- Stiffens the sheet-steel lid of an air chamber on a booth's roof, beside the fan that hangs in it. One stands on each side of the fan.
- Datum: centre of the lid's underside.
- Lid: 2 mm steel, flat underneath for about 1,840 mm along the bearer, then bent down at 45° to the chamber's walls.
- Fan: 16 kg, in a round opening of 500 mm. Its flange screws lie on a 560 mm circle, with threads let into the lid. It reaches 200 mm below the lid.
- Earth: one bearer of each pair carries a weld-on M6 stud under its mid-length, for the fan's earth wire.
- Load on each bearer: half the fan near mid-length, about 80 N, and about 260 N of lid weight spread along it.
- The lid should not sag visibly or drum.
- Clean, dry air. 24 a year.

Stiffness matters here, not strength, so a hollow section is the cheap answer. A 40 × 40 × 3 tube in S235 has I = (40⁴ − 34⁴)/12 = 102,000 mm⁴. Over 1,830 the fan's share bends it by 0.5, the lid's weight by 1.0 and its own 6.4 kg by 0.2, about 1.7 in all.

The length of 1,830 fills the flat part of the lid and stops about 5 short of each bend, so the tube lies flat. It does not reach the walls. The load leaves through the lid's bent edge.

Each tube lies 330 from the centre. Its inner face is then 310 out, clear of the fan's opening and its screw circle.

The tube is sawn to length with no holes. Stitch welds join it to the lid, since a continuous seam would warp 2 mm sheet. It is powder coated with the lid, after the earth stud is welded on and masked.

The part in CadQuery (millimetres):

```python
"""Plenum bearer. Drawn along z from the middle of one end; in place it lies level against the lid's underside, its axis 20 below the datum and 330 to one side."""

import cadquery as cq

PORTAL = 1920
ROOF_T = 2
PLENUM_BEVEL = 35
CROSS = (40, 40, 3)  # w, h, wall


def tube(size, length):
    """Sharp-cornered hollow section, along z."""
    w, h, wall = size
    return (
        cq.Workplane("XY")
        .rect(w, h)
        .extrude(length)
        .edges("|Z")
        .fillet(wall / 2)
        .faces(">Z")
        .workplane()
        .rect(w - 2 * wall, h - 2 * wall)
        .cutThruAll()
    )


PLENUM_D = PORTAL - 2 * ROOF_T
BEARER_L = PLENUM_D - 2 * PLENUM_BEVEL - 16

result = tube(CROSS, BEARER_L)
```
